A camera turret hangs under a drone and turns about a vertical axis. This shaft carries it, and joins the fork below to the bearings and motor above.

Datum: the top face of the fork's bridge. Heights go up from it.

- The bridge has a blind 20.2 mm hole in its middle, 7.5 mm deep, and four 3.4 mm holes on a 38 mm circle.
- Two 25 × 37 × 7 bearings sit at 10 and 25 mm, with a loose spacer between.
- A motor rotor (32 to 45 mm) and an encoder ring (45 to 50 mm) have bores of 25.06 mm and are bonded on.
- A slip ring's 13.9 mm body is bonded in and reaches down to 46 mm, and its 3 mm cables go on down into the bridge's middle hole and out through the bridge's sides, by ways 12 mm wide that lie 2.5 to 7.5 mm below the datum.
- Below 8 mm there is room for 54 mm diameter; the cap above is at 61 mm.
- The load is 6.8 kg at 3 g, 200 N in any direction, 95 mm below the datum.
- Sixty a year.

Everything on this axis is round, so I turn the shaft from 6061-T6 bar. One 25.01 mm seat carries both bearings, the rotor and the encoder ring. It is cut in one chucking, together with its groove, so they all run true to each other.

The stack rests on a 28.5 mm shoulder at 10 mm, and a standard circlip closes it at 50 mm. A 14 mm bore runs right through: it takes the slip ring's body at the top and the cables below.

At the bottom a 48 mm flange, 4.5 mm thick, has four M3 threads on the bridge's circle, and a 20 mm spigot centres it in the bridge. The spigot is only 3 mm long, so 4.5 mm of the side ways' height stays open for the 3 mm cables.

Sideways load is the worst case: 200 N at 108.5 mm from the lower bearing gives 21.7 N m. The hollow section there has 1,380 mm³, so the stress is 16 MPa. Stiffness and the bearing size set the diameter, not strength.

The part in FreeCAD (millimetres):

```python
"""Pan shaft."""

import math
import FreeCAD as App
import Part
from FreeCAD import Vector

Z = Vector(0, 0, 1)
BRIDGE_Z = (86, 95)
PLATE_Z = 99
PLATE = 4
SHAFT_BOLTS = 38
PAN_LIP = 2
PAN_SPACER = 8
SHAFT_BORE = 14


def holes(places, along, d, depth):
    return [Part.makeCylinder(d / 2, depth, p, along) for p in places]


def turned(profile):
    """Revolves an outline of (radius, height) points about the z axis."""
    points = [Vector(r, 0, z) for r, z in profile]
    return Part.Face(Part.makePolygon(points + points[:1])).revolve(Vector(0, 0, 0), Z, 360)


def ring(d, count, z=0, start=45):
    angles = [math.radians(start + 360 * k / count) for k in range(count)]
    return [Vector(d / 2 * math.cos(a), d / 2 * math.sin(a), z) for a in angles]


PAN_Z = PLATE_Z + PLATE
PAN_BEARINGS = (PAN_Z + PAN_LIP, PAN_Z + PAN_LIP + 7 + PAN_SPACER)  # two 6805 bearings, 25 x 37 x 7
STATOR_Z = PAN_BEARINGS[1] + 8
CLIP_Z, SHAFT_TOP = STATOR_Z + 17, STATOR_Z + 21
PAN_SEAT = 25.01
PAN_SHAFT = [(9.5, -3), (10, -2.5), (10, 0), (24, 0), (24, 4.5), (14.25, 4.5), (14.25, PAN_BEARINGS[0] - BRIDGE_Z[1]),
             (PAN_SEAT / 2, PAN_BEARINGS[0] - BRIDGE_Z[1]), (PAN_SEAT / 2, SHAFT_TOP - BRIDGE_Z[1] - 0.5), (12, SHAFT_TOP - BRIDGE_Z[1])]
CLIP_GROOVE = (23.9, CLIP_Z - BRIDGE_Z[1], 1.3)  # DIN 471, 25 x 1.2

d, z, wide = CLIP_GROOVE
part = turned([(SHAFT_BORE / 2, PAN_SHAFT[0][1]), *PAN_SHAFT, (SHAFT_BORE / 2, PAN_SHAFT[-1][1])])
part = part.cut(turned([(d / 2, z), (14, z), (14, z + wide), (d / 2, z + wide)]))
part = part.cut(holes(ring(SHAFT_BOLTS, 4), Z, 3, 4.5))

result = part
Part.show(result)
```
